- One of three gears that share the load in a wheel's planetary stage.
- It meshes with an 18-tooth sun and a fixed 66-tooth ring: module 1, 20°, no profile shift, pin circle radius 21 mm.
- It turns on an 8 mm pin, through a bought bush 8 × 10 × 10 mm that is pressed into it.
- Carrier and pin head leave 10.4 mm between them.
- At the wheel's 55 N m peak, the pin carries 873 N and each mesh 436 N. It turns at up to 275 rpm on the pin, in both directions, in grease.
- 1,200 a year: twelve per robot.

Sun, ring and pin circle leave only one tooth count, (66 − 18) / 2 = 24. What remains is the width and the steel.

A width of 10 mm matches the bush and leaves 0.2 mm at each face. The bush then sees 873 / (8 × 10) = 11 MPa. Each tooth meets the sun on one flank and the ring on the other, so its root bends both ways in every turn, at about 130 MPa (436 / 10, times a form factor near 3). That calls for a hard case over a tough core: 16MnCr5, turned, hobbed and case-hardened.

Hardening moves the bore, so the 10 mm seat is ground afterwards. A 0.5 mm chamfer at one end leads the bush in. Between seat and tooth root 5.75 mm of steel remains, enough to carry the press fit without a separate rim.

The part in CadQuery (millimetres):

```python
"""Planet."""

import math
import cadquery as cq

LEAD = 0.5  # lead-in chamfer
MODULE, BACKLASH, PRESSURE = 1, 0.08, 20
PLANET = 24
PLANET_W = 10
PLANET_BORE = 10


def polar(r, angle):
    return r * math.cos(math.radians(angle)), r * math.sin(math.radians(angle))


def flank(teeth, backlash, root, tip):
    """Three points (radius, half angle) on an involute flank, from its foot to its tip."""
    base, pressure = MODULE * teeth / 2 * math.cos(math.radians(PRESSURE)), math.radians(PRESSURE)
    involute = lambda a: math.tan(a) - a
    half = (math.pi / 2 - backlash / MODULE) / teeth + involute(pressure)
    foot = max(root, base)
    return [(r, math.degrees(half - involute(math.acos(base / r)))) for r in (foot, (foot + tip) / 2, tip)]


def gear(teeth):
    """Outline of a spur gear with a tooth on +x."""
    pitch = MODULE * teeth / 2
    root, tip = pitch - 1.25 * MODULE, pitch + MODULE
    side = flank(teeth, BACKLASH, root, tip)
    step, foot = 360 / teeth, side[0][1]
    outline = cq.Workplane("XY").moveTo(*polar(root, -foot))
    for k in range(teeth):
        middle = step * k
        up, down = ([polar(r, middle + way * a) for r, a in side] for way in (-1, 1))
        if side[0][0] > root:
            outline = outline.lineTo(*up[0])
        outline = (
            outline.threePointArc(up[1], up[2])
            .threePointArc(polar(tip, middle), down[2])
            .threePointArc(down[1], down[0])
        )
        if side[0][0] > root:
            outline = outline.lineTo(*polar(root, middle + foot))
        outline = outline.threePointArc(polar(root, middle + step / 2), polar(root, middle + step - foot))
    return outline.close()


planet = (
    gear(PLANET)
    .extrude(PLANET_W)
    .faces(">Z")
    .workplane(origin=(0, 0, PLANET_W))
    .hole(PLANET_BORE)
    .faces("<Z")
    .edges(cq.selectors.NearestToPointSelector((0, 0, 0)))
    .chamfer(LEAD)
)

result = planet
```
